To set an encoder head's gap, a fitter slips a shim between the head's post and the floor of a groove in the carriage above. The thickness needed varies from 0.2 to 0.8 mm, and he has to swap shims with the head resting on a spacer, both post screws out and no room for fingers. The post's top is 12 × 28 mm, with two M4 screws 14 mm apart along the groove; the groove is 12.1 mm wide and comes out at the carriage's end, 49 mm from the midpoint between the screws. Nothing may stand out past that end. Supply 300 a year.

The part over the post is a plain spacer; the swap decides the rest. A tail runs along the groove and ends level with the carriage, 49 mm from the screws' midpoint, where a 3 mm hole takes a wire hook. So the shim draws out lengthways without the post being taken down.

It is 11.5 mm wide, 0.6 mm less than the groove, so it slides without jamming. Two 4.5 mm holes clear the M4 screws. They are closed holes, because both screws are out anyway and the post then bears on nearly its whole top.

Nominal thickness is 0.5 mm, and the same outline is cut from each gauge. Stainless 304 shim stock is laser-cut and tumbled, since a burr would hold the post lower and narrow the gap being set.

CAD program (CadQuery, mm):

```python
"""Head shim. Its tail reaches the carriage's end, and has a hole for a hook."""

import cadquery as cq

CLEAR = {2: 2.4, 3: 3.4, 4: 4.5, 5: 5.5, 6: 6.6, 8: 9}  # clearance holes by thread
CORNER_R = 1
HEAD_L = 35
POST_L = 28
POST_HOLES = 14
SHIM_W, SHIM_T, HOOK_D = 11.5, 0.5, 3  # picked from 0.2 to 0.8 to set the head's gap; with the head on its spacer and two screws out, it draws out


def both(value):
    return (-value, value)


SHIM_HOLES = [*[(0, y, CLEAR[4]) for y in both(POST_HOLES / 2)], (0, -POST_L / 2 - HEAD_L + HOOK_D, HOOK_D)]

shim = (
    cq.Workplane("XY")
    .center(0, -HEAD_L / 2)
    .rect(SHIM_W, POST_L + HEAD_L)
    .extrude(SHIM_T)
    .edges("|Z")
    .fillet(CORNER_R)
)
for x, y, d in SHIM_HOLES:
    shim = shim.faces(">Z").workplane(origin=(x, y, SHIM_T)).hole(d)

result = shim
```
